- The part closes the top of a pneumatic valve box and carries six air fittings.
- Datum: middle of the inner face of the box's back wall; x across, y forward.
- Back wall: the web of a folded channel, 102.9 wide inside, inner bend radius 2, legs ending at y = 18. Two M4 screws come through it at x = ±35, 6 below the lid's top.
- Cover: a second channel outside the first, 107 wide inside, its front at y = 66.5. It slides on from the front.
- Fittings: G1/4 bulkhead elbows, hexagon 16, shank 14, tubes entering from below too. Positions (x, y): supply (0, 12), hoist (26, 40), pilot (12, 56), sense (44, 54), slide (-38, 42) and (-16, 42).
- Air at 7 bar; hoses tug at the elbows. Hosed daily.
- 20 a year.

Six pipe threads and two screws into the edge call for a thick plate, not a folded sheet. Aluminium 6061 at 12 mm is cut by laser, then drilled and tapped in a jig.

The 12 mm give each G1/4 thread about nine turns and let the 14 mm shanks show 2 below. They also leave 4 mm of metal on each side of the M4 threads in the rear edge.

The outline is stepped. It is 102.1 wide between the channel's legs, and widens to 106.3 from y = 18.5, in front of them, to fill the cover. It ends at 66.2, which is 0.3 short of the cover's front. Rear corners of radius 3 clear the channel's bends.

The closest fittings are 21.3 apart, and their hexagons are 18.5 over the corners, so they clear each other.

CAD program (CadQuery, mm):

```python
"""Box lid. Carries the bulkhead fittings."""

import math
import cadquery as cq

BOX_WIDTH = 110
BOX_DEPTH = 70
COVER_T = 1.5
CHASSIS_T = 2
CHASSIS_FLANGE = 20
CHASSIS_WIDTH = BOX_WIDTH - 2 * COVER_T - 0.1
LID_T, LID_SCREW_X = 12, 35
LID_PORTS = {"supply": (0, 12), "hoist": (26, 40), "pilot": (12, 56), "sense": (44, 54), "slide out": (-38, 42), "slide in": (-16, 42)}  # x from the lid's middle, y from its rear edge
M4_D, M4_PITCH, M4_CORE = 4, 0.7, 3.3
G14_D = 13.157


def point_of(d):
    """The height of a 118 degree drill point."""
    return d / 2 / math.tan(math.radians(59))


LID_DEPTH = BOX_DEPTH - CHASSIS_T - COVER_T - 0.3

narrow, wide, step = CHASSIS_WIDTH / 2 - CHASSIS_T - 0.4, CHASSIS_WIDTH / 2 - 0.3, CHASSIS_FLANGE - CHASSIS_T + 0.5
half = [(narrow, 0), (narrow, step), (wide, step), (wide, LID_DEPTH)]
lid = (
    cq.Workplane("XY")
    .polyline(half + [(-x, y) for x, y in half[::-1]])
    .close()
    .extrude(LID_T)
    .edges("|Z and (<Y or >Y)")
    .fillet(3)
)

# ports, threaded right through
lid = (
    lid.faces(">Z")
    .workplane(origin=(0, 0, LID_T))
    .pushPoints(list(LID_PORTS.values()))
    .hole(G14_D)
)

# blind M4 screw holes in the rear edge, drilled three pitches deeper than the thread
thread_depth = 10
drill_depth = thread_depth + 3 * M4_PITCH
screw_hole = (
    cq.Workplane("XY")
    .polyline([
        (0, 0),
        (M4_D / 2, 0),
        (M4_D / 2, thread_depth),
        (M4_CORE / 2, thread_depth),
        (M4_CORE / 2, drill_depth),
        (0, drill_depth + point_of(M4_CORE)),
    ])
    .close()
    .revolve(360, (0, 0, 0), (0, 1, 0))
)
for x in (LID_SCREW_X, -LID_SCREW_X):
    lid = lid.cut(screw_hole.translate((x, 0, LID_T / 2)))

result = lid
```
